The idle end of a roller brush turns in a bearing, and crews must be able to free the brush by drawing one piece out through that bearing. Design that piece. Distances run along the axis from the brush's middle.

The brush's tube ends at 256 mm. It has a 12.1 mm socket down to 218 mm, crossed by a 3 mm pin at 226 mm, which must turn the piece with the tube. The bearing aligns itself, has a 12 mm bore and an M3 grub screw in its ring, at 298 mm, and lies between 289 and 300.5 mm. A plastic dust disc with an 11.9 mm bore is pushed on between tube and bearing.

With the cover off, the way out is free. Up to 20 N acts across the axis at this end, at 300 rpm, in blown dust. One per robot: 200 a year.

Because it leaves through the bearing, the piece can't have a shoulder inboard of it. It is a straight pin, 11.98 mm in diameter and 88 mm long, turned from 303 stainless, which stays smooth enough in the open to slide out after a season.

It runs from 220 to 308 mm. That puts 36 mm inside the tube, and 7.5 mm stands out past the bearing to be gripped. Both ends are chamfered 0.5 mm: the inner one to find its bores, the outer one to spare the hand.

A slot across the inner end, 3.2 mm wide and 7.5 mm deep, straddles the tube's pin. Pushed home, its floor meets the pin, and this sets the depth. Nothing needs to be unscrewed inside the brush: the bearing's grub screw alone holds the piece.

On the plain round of the pin, the burr which that screw raises would have only 0.01 mm a side to pass the bore, and could jam the pin there. So the screw bears in a groove, 4 mm wide and turned down to 11.4 mm, with its middle at 298 mm. Its floor lies 0.29 mm deep, which keeps the burr below the surface. To free the pin, the screw is backed out a full turn, or 0.5 mm, and so clears the groove's side.

From the middle of the socket to the bearing is about 57 mm, so 20 N bends it with 1.1 N m, or 7 MPa. Across the groove the same moment would give 8 MPa.

The part in CadQuery (millimetres):

```python
"""Brush stub. Slides out through its bearing; its z is the distance from the middle of the brush."""

import cadquery as cq

UPPER, LOWER = 1, -1
SHAFT_PLAY = 0.02
TUBE_D = 20
JOURNAL_D = 12
PIN_D = 3
PIN_X = {UPPER: 246, LOWER: 226}
PIN_SLOT = (3.2, 7.5)
STUB_END = 308
SCREW_X, GROOVE = 298, (4, 11.4)  # the bearing's grub screw; width and diameter of the groove under it


def fork_x(side):
    """Where a forked end lies, from the middle of the brush. LOWER is this piece; UPPER is the fork that drives the brush's other end, where the pin has 0.3 mm of end play."""
    return PIN_X[side] + PIN_D / 2 - PIN_SLOT[1] + (0.3 if side == UPPER else 0)


def fork(side):
    """The slot that takes the tube's cross pin."""
    return (
        cq.Workplane("XY", origin=(0, 0, fork_x(side)))
        .box(TUBE_D, *PIN_SLOT, centered=(True, True, False))
    )


def groove():
    """What is turned off under the grub screw, so that its burr stays below the surface."""
    return (
        cq.Workplane("XY", origin=(0, 0, SCREW_X - GROOVE[0] / 2))
        .circle(TUBE_D / 2)
        .circle(GROOVE[1] / 2)
        .extrude(GROOVE[0])
    )


stub = (
    cq.Workplane("XY", origin=(0, 0, fork_x(LOWER)))
    .circle((JOURNAL_D - SHAFT_PLAY) / 2)
    .extrude(STUB_END - fork_x(LOWER))
    .edges("%CIRCLE")
    .chamfer(0.5)
    .cut(fork(LOWER))
    .cut(groove())
)

result = stub
```
